- A flat carrier for radio gear on the inside of a soft foam hatch; it also hooks the hatch's front edge into the airplane's body.
- Datum: the front edge of the hatch's recess in the body, on the centre line, at the hatch's upper face. The hatch itself starts 0.3 mm behind it.
- The body has a ledge ahead of the datum, 19 mm deep, 0.2 mm below the hatch's upper face on the centre line and rising to its level 10 mm to each side.
- The opening above the hatch is 34 mm wide back to 50 mm, then narrows to 25 mm at 64 mm.
- An air outlet in the hatch starts at 54 mm and must stay open.
- Carries, on adhesive tape: a controller of up to 28 x 28 mm, a receiver of 24 x 12 mm, and a flat antenna of 28 x 5 mm.
- Load: 50 g centred at 16 mm, in pull-ups of 5 g. A magnet at 68.5 mm holds the hatch's rear.
- 10,000 a year, -10 to 45 °C.

Tape holds poorly on foam beads, and foam would crumble as a hook, so this is a stiff flat sheet: 1.5 mm plywood, cut by laser. A flat outline needs no mould.

The main field is 32 mm wide, which leaves 1 mm to each side of the opening. It runs from 1 to 52.5 mm, narrows slightly at the rear with the opening, and stops 1.5 mm short of the air outlet. Controller, receiver and antenna fit on it one behind the other.

At the front a tongue 20 mm wide reaches 8 mm over the ledge. In a 5 g pull-up it carries about 2.5 N x 52.5 / 72.5 = 1.8 N. At the hatch's edge that is at most 14 N mm on a section of 7.5 mm³, or 2 MPa, so the thickness is ample. The corners are rounded by 1.5 mm.

The model, in build123d:

```python
"""Radio plate. Glued on the belly hatch. Its tongue lies on the ledge ahead of the opening.
Y runs aft from the airplane's nose, with the brief's datum at y = 177; the hatch's upper face is z = 0."""

from build123d import *

TRAY_T = 1.5
PLATE_PLAN = [(10, 169), (10, 178), (16, 178), (16, 224), (14.5, 229.5)]


def both_sides(plan, grow=0):
    """The whole outline of a plan whose left side is listed from front to rear."""
    left = [(x + grow, y + grow * ((k == len(plan) - 1) - (k == 0))) for k, (x, y) in enumerate(plan)]
    return left + [(-x, y) for x, y in left[::-1]]


def plate_outline():
    with BuildSketch() as plate:
        Polygon(*both_sides(PLATE_PLAN), align=None)
        fillet(plate.vertices(), 1.5)
    return plate.sketch


with BuildPart() as plate:
    extrude(plate_outline(), amount=TRAY_T)

result = plate.part
```
